- Carries a folding landing leg under the tip of a drone's arm.
- Datum: the motor's axis where it meets the arm's flat underside, which is about 15 mm wide and ends 25 mm outboard.
- Two M3 screws, 12.5 mm inboard and outboard of the axis, come up through this part and the arm into the motor.
- Leg: pivots 7 mm inboard and 16 mm below the datum on a screw with a 5 mm shoulder, 18 mm long. Its round top is 12 mm across, with flats 9 mm apart down to 15.5 mm from the pivot.
- The leg hangs straight down, and folds inboard by 72 degrees to a stop.
- A collar on the leg has a 60 degree conical nose, 13.6 mm across at its tip. It locks the lowered leg with the tip 9.5 mm below the pivot, and must also clamp the folded leg.
- Load: 50 N sideways at the foot, 314 mm below the pivot.
- Outdoors; 800 needed yearly.

The foot load makes 50 N x 314 mm = 15.7 N m at the pivot. The collar's seat lies only about 11 mm below it, so the seat takes some 1.4 kN. That calls for solid metal, and I mill the bracket from 6061-T6.

It is a fork 18 mm wide, to match the pivot screw's shoulder. A 9.2 mm slot takes the leg's flats and leaves cheeks of 4.4 mm at the pivot. Outboard, a 7 mm web closes the fork and stops the lowered leg. Inboard, the slot opens below a floor that stops the leg at 72 degrees.

The 60 degree seat opens to 16.5 mm at the bottom face, so the collar's nose enters by 2.5 mm and takes up the play. At its mouth it thins the cheeks to about 0.8 mm. The inboard face slants to lie square to the folded leg, which lets the same collar clamp against it. A 3 mm top flange carries both motor screws; the inboard one sits inside the fork.

CAD program (CadQuery, mm):

```python
"""Leg bracket."""

import math
import cadquery as cq

M3_CLEAR = 3.4
MOTOR_LONG = ((-12.5, 0), (12.5, 0))
PIVOT_X, PIVOT_Z, FOLD = -7, -16, 72
PIVOT_D, BRACKET_W, BRACKET_T, BRACKET_H, BRACKET_R, HEEL_X = 5, 18, 3, 28, 3, -17
SLANT_X = HEEL_X - (BRACKET_H - BRACKET_T) / math.tan(math.radians(FOLD))  # the inboard face is square to the folded leg
BRACKET = ((SLANT_X, 0), (SLANT_X, -BRACKET_T), (HEEL_X, -BRACKET_H), (6, -BRACKET_H), (6, -BRACKET_T), (17, -BRACKET_T), (17, 0))
FORK, FORK_R, STOP_X = 9.2, 2.6, -17
KNUCKLE_D = 12
WEB_X = PIVOT_X + KNUCKLE_D / 2
NOSE_D, NOSE_ANGLE, NOSE_IN, SEAT_DEPTH = 13.6, 60, 2.5, 10
NOSE_SLOPE = math.tan(math.radians(NOSE_ANGLE / 2))
SEAT_R = NOSE_D / 2 + NOSE_IN * NOSE_SLOPE
STOP_Z = PIVOT_Z + (KNUCKLE_D / 2 + (STOP_X - PIVOT_X) * math.cos(math.radians(FOLD))) / math.sin(math.radians(FOLD))


def slab(length, width, corner, z0, z1, at=(0, 0)):
    return (
        cq.Workplane("XY", origin=(at[0], at[1], z0))
        .rect(length, width)
        .extrude(z1 - z0)
        .edges("|Z")
        .fillet(corner)
    )


seat = (
    cq.Workplane("XZ", origin=(PIVOT_X, 0, -BRACKET_H))
    .polyline([(0, 0), (SEAT_R, 0), (SEAT_R - SEAT_DEPTH * NOSE_SLOPE, SEAT_DEPTH), (0, SEAT_DEPTH)])
    .close()
    .revolve(360, (0, 0), (0, 1))
)
pivot = cq.Workplane("XZ").center(PIVOT_X, PIVOT_Z).circle(PIVOT_D / 2).extrude(BRACKET_W, both=True)

bracket = (
    cq.Workplane("XZ")
    .polyline(BRACKET)
    .close()
    .extrude(BRACKET_W / 2, both=True)
    .edges("|Y and (not >Z) and (not >X)")
    .fillet(BRACKET_R)
    .cut(slab(WEB_X - STOP_X, FORK, FORK_R, -BRACKET_H, -BRACKET_T, ((WEB_X + STOP_X) / 2, 0)))
    .cut(slab(40, FORK, FORK_R, -BRACKET_H, STOP_Z, (WEB_X - 20, 0)))  # its floor stops the folded leg
    .cut(seat)
    .copyWorkplane(cq.Workplane("XY"))
    .pushPoints(MOTOR_LONG)
    .hole(M3_CLEAR, BRACKET_T)
    .cut(pivot)
)

result = bracket
```
